Stones larger than about 10 mm must not fall into the drives of an underwater crawler, while water has to flow through freely to cool the motors. This panel fills the window in the guard's roof: the roof frame is 255 mm long and 531 mm wide, with a border 25 mm wide and its front corners cut off over 120 x 130 mm. It is tacked to the underside of that border, inside walls 1.5 mm thick that stand flush with the frame's outline. It bears no load beyond a knock, every gram counts, and 60 are made a year for use in fresh water.

Water flow and stone size set the pattern: 8.5 mm square holes on a 10 mm pitch. That leaves 1.5 mm bars and an open share of 0.85² = 72%. Square holes open more area than round ones of the same width.

The sheet is 0.8 mm DC01. It can be this thin because the roof's border stiffens it and it carries nothing. The panel follows the roof's shape, cut corners included, 11 mm inside its outline. That gives 14 mm of lap on the border for the tacks and keeps it clear of the walls. Holes are punched only where their middles lie in the window, so the rim stays solid for welding.

A turret press with standard cluster tools punches around 900 holes quickly, without a die of its own. The panel is brushed and coated with its guard.

CAD program (build123d, mm):

```python
"""Drive top mesh. The origin is the middle of the crawler's length and width, with x toward the cut corners; the roof frame starts at x = 355. The upper face, z = 0.8, lies against the border."""

import math
from collections import namedtuple
from build123d import *

LENGTH = 1220
HEIGHT = 520
CLEARANCE = 140
RivetNut = namedtuple("RivetNut", "d body length head head_t thread")
FRAME_Y, FRAME_REAR, FRAME_FRONT = 263, -280, 355
BEAM_TOP = 202  # top of the side beams and of the deck rails
CAGE_NUT = RivetNut(5, 7, 10, 10, 1, 5.5)  # as set
SHEET_T = 1.5
BORDER = 25
CAGE_Y = FRAME_Y + CAGE_NUT.head_t + SHEET_T  # the cages lie on the heads of the rivet nuts
CORNER_X, CORNER_Y, CORNER_Z = 120, 130, 135  # the drive cage's cut corners
CAGE_HOLE = 6.6
MESH_T, MESH_PITCH, MESH_HOLE, MESH_LAP = 0.8, 10, 8.5, 14  # square perforation for fine mesh


def area(points):
    return sum(a[0] * b[1] - b[0] * a[1] for a, b in zip(points, points[1:] + points[:1])) / 2


def inset(points, distance):
    """A polygon with every edge moved inward; distance may be a list, one for the edge that starts at each point."""
    way, lines = math.copysign(1, area(points)), []
    for k, (a, b) in enumerate(zip(points, points[1:] + points[:1])):
        nx, ny = way * (a[1] - b[1]) / math.dist(a, b), way * (b[0] - a[0]) / math.dist(a, b)
        lines.append((nx, ny, nx * a[0] + ny * a[1] + (distance[k] if isinstance(distance, list) else distance)))
    return [((c * q - b * r) / (a * q - b * p), (a * r - c * p) / (a * q - b * p)) for (a, b, c), (p, q, r) in zip(lines[-1:] + lines, lines)]


def box_outline(x0, y0, x1, y1, *radius):
    return [(x0, y0, *radius), (x1, y0, *radius), (x1, y1, *radius), (x0, y1, *radius)]


NOSE = LENGTH / 2
TAIL = -LENGTH / 2
DRIVE_FRONT = [(-CAGE_Y, CLEARANCE), (CAGE_Y, CLEARANCE), (CAGE_Y, HEIGHT - CORNER_Z), (CAGE_Y - CORNER_Y, HEIGHT), (CORNER_Y - CAGE_Y, HEIGHT), (-CAGE_Y, HEIGHT - CORNER_Z)]
DRIVE_TOP = [(FRAME_FRONT, -CAGE_Y), (NOSE - CORNER_X, -CAGE_Y), (NOSE, CORNER_Y - CAGE_Y), (NOSE, CAGE_Y - CORNER_Y), (NOSE - CORNER_X, CAGE_Y), (FRAME_FRONT, CAGE_Y)]
REAR_END = box_outline(-CAGE_Y, BEAM_TOP, CAGE_Y, HEIGHT)
REAR_TOP = box_outline(TAIL, -CAGE_Y, FRAME_REAR, CAGE_Y)
Mesh = namedtuple("Mesh", "edge window screws", defaults=((),))


def mesh_behind(face):
    return Mesh(inset(face, BORDER - MESH_LAP), inset(face, BORDER))


DRIVE_FRONT_MESH, DRIVE_TOP_MESH, REAR_END_MESH, REAR_TOP_MESH = map(mesh_behind, (DRIVE_FRONT, DRIVE_TOP, REAR_END, REAR_TOP))


def mesh_cells(mesh):
    """The middles of the holes: every point of the grid that lies in the window."""
    edges = list(zip(mesh.window, mesh.window[1:] + mesh.window[:1]))
    rows = []
    for values in zip(*mesh.window):
        count = math.ceil((max(values) - min(values)) / MESH_PITCH - 0.1)
        rows.append([round((max(values) + min(values)) / 2) + (k - (count - 1) / 2) * MESH_PITCH for k in range(count)])
    return [(x, y) for y in rows[1] for x in rows[0] if sum((a[1] > y) != (b[1] > y) and x < a[0] + (y - a[1]) * (b[0] - a[0]) / (b[1] - a[1]) for a, b in edges) % 2]


mesh = DRIVE_TOP_MESH

h = MESH_HOLE / 2
holes = [Wire.make_polygon(box_outline(x - h, y - h, x + h, y + h)) for x, y in mesh_cells(mesh)]
holes += [Wire.make_circle(CAGE_HOLE / 2, Plane((x, y, 0))) for x, y in mesh.screws]
with BuildPart() as panel:
    extrude(Face(Wire.make_polygon(mesh.edge), holes), MESH_T, dir=(0, 0, 1), clean=False)

result = panel.part
```
